Please draw the end wall of a rover's body that carries its connections. The frame behind it is 280 mm wide and 150 high. Positions are (across from the centre line, up from the lower edge), in mm. Cross rails with sliding M5 nuts lie at heights 10 and 140. Two mast brackets bolt through the wall into these rails at −106 and −62 across. The wall carries:
- five M20 cable glands, at (±17, 111), (±57, 111) and (−52, 43)
- a 22 mm key switch at (73, 39)
- two 16 mm sockets at (76, 79) and (100, 79)
- a fuse box with a 62 × 28 body at (8, 39), whose two M4 screws, 37 mm either side, are driven from outside with the body closed

Loads are plugs being pulled and the key being turned. Dusty sites; one a year.

Everything here is a hole in a flat sheet, so I laser it from 1.52 mm 5052 and paint it. The outline follows the frame, 280 × 150 mm with 2 mm corners.

Round openings are 0.4 mm over their threads: 20.4, 22.4 and 16.4 mm. The fuse box gets 62.6 × 28.6 mm. Nobody can hold a nut behind its flange once the body is shut, so its two screw holes are 5.4 mm, for pressed-in M4 clinch nuts. Their 0.9 mm shank stays within the sheet. Their centres are only 5.7 mm from the edge of the fuse box's opening, though, and M4 clinch nuts want about 7 mm: with the opening empty, the edge can bulge and a nut can come loose and spin. The box fixes their places, so I have the opening filled with a 62.5 × 28.5 mm steel block while they are pressed in. It is 1.5 mm thick, to lie flush between punch and anvil, and its corners are rounded to 3 mm, as those of the opening have a radius of 2 mm. The nuts go in before the paint, which could use up the block's 0.1 mm of play, and their threads are plugged during painting.

The mast brackets' four screws already clamp the panel on one side. Four more 5.5 mm holes, at 0 and 90 mm across on both rails, hold the rest. The closest glands are 34 mm apart, which leaves 13.6 mm of sheet between their holes and room for 24 mm nuts.

The model, in CadQuery:

```python
"""Mast-end panel."""

import cadquery as cq

THIN = 1.52
CLEAR = {3: 3.4, 4: 4.5, 5: 5.5, 8: 9}  # clearance holes
CLINCH_HOLE = 5.4
BODY_W = 280
BODY_TOP = 237
BODY_H = 150
BODY_BOTTOM = BODY_TOP - BODY_H
RAIL = 20
RAIL_Z = (BODY_BOTTOM + RAIL / 2, BODY_TOP - RAIL / 2)
END_SCREW_Y = {-1: (-90, 90), 1: (0, 90)}
GLANDS = {"near bar": (-1, -70, 146), "far bar": (-1, 70, 146), "near mast": (1, -57, 198), "near": (1, -17, 198), "far": (1, 17, 198), "far mast": (1, 57, 198),
          "mast": (1, -52, 130)}  # end, y and z of the gland of each wheel, of each actuator and of the mast
GLAND_D = 20  # M20 x 1.5
MAST_Y = -84
CLAMP_SCREW_Y = 22
ISOLATOR_Y, ISOLATOR_Z, ISOLATOR_D = 73, 126, 22
GX_D = 16
GX_Y = (100, 76)
GX_Z = 166
FUSES_Y = 8
FUSES_Z = 126
FUSES_L = 62
FUSES_W = 28
FUSES_SCREW = 37
end = 1

# x runs across the body, y is the height above the ground
panel = (
    cq.Workplane("XY", origin=(0, BODY_TOP - BODY_H / 2, 0))
    .box(BODY_W, BODY_H, THIN, centered=(True, True, False))
    .edges("|Z").fillet(2)
    .faces(">Z").workplane(origin=(0, 0, 0))
    .pushPoints([(y, z) for y in END_SCREW_Y[end] for z in RAIL_Z])
    .hole(CLEAR[5])
    .pushPoints([(y, z) for at, y, z in GLANDS.values() if at == end])
    .hole(GLAND_D + 0.4)
)
if end > 0:
    fuse_box = (
        cq.Workplane("XY", origin=(FUSES_Y, FUSES_Z, 0))
        .rect(FUSES_L + 0.6, FUSES_W + 0.6)
        .extrude(THIN)
        .edges("|Z").fillet(2)
    )
    panel = (
        panel
        .pushPoints([(MAST_Y + i * CLAMP_SCREW_Y, z) for i in (-1, 1) for z in RAIL_Z])
        .hole(CLEAR[5])
        .pushPoints([(ISOLATOR_Y, ISOLATOR_Z)])
        .hole(ISOLATOR_D + 0.4)
        .pushPoints([(y, GX_Z) for y in GX_Y])
        .hole(GX_D + 0.4)  # GX16 sockets
        .pushPoints([(FUSES_Y - FUSES_SCREW, FUSES_Z), (FUSES_Y + FUSES_SCREW, FUSES_Z)])
        .hole(CLINCH_HOLE)  # near the edge: a block fills the opening while the nuts are pressed in
        .cut(fuse_box)
    )

result = panel
```
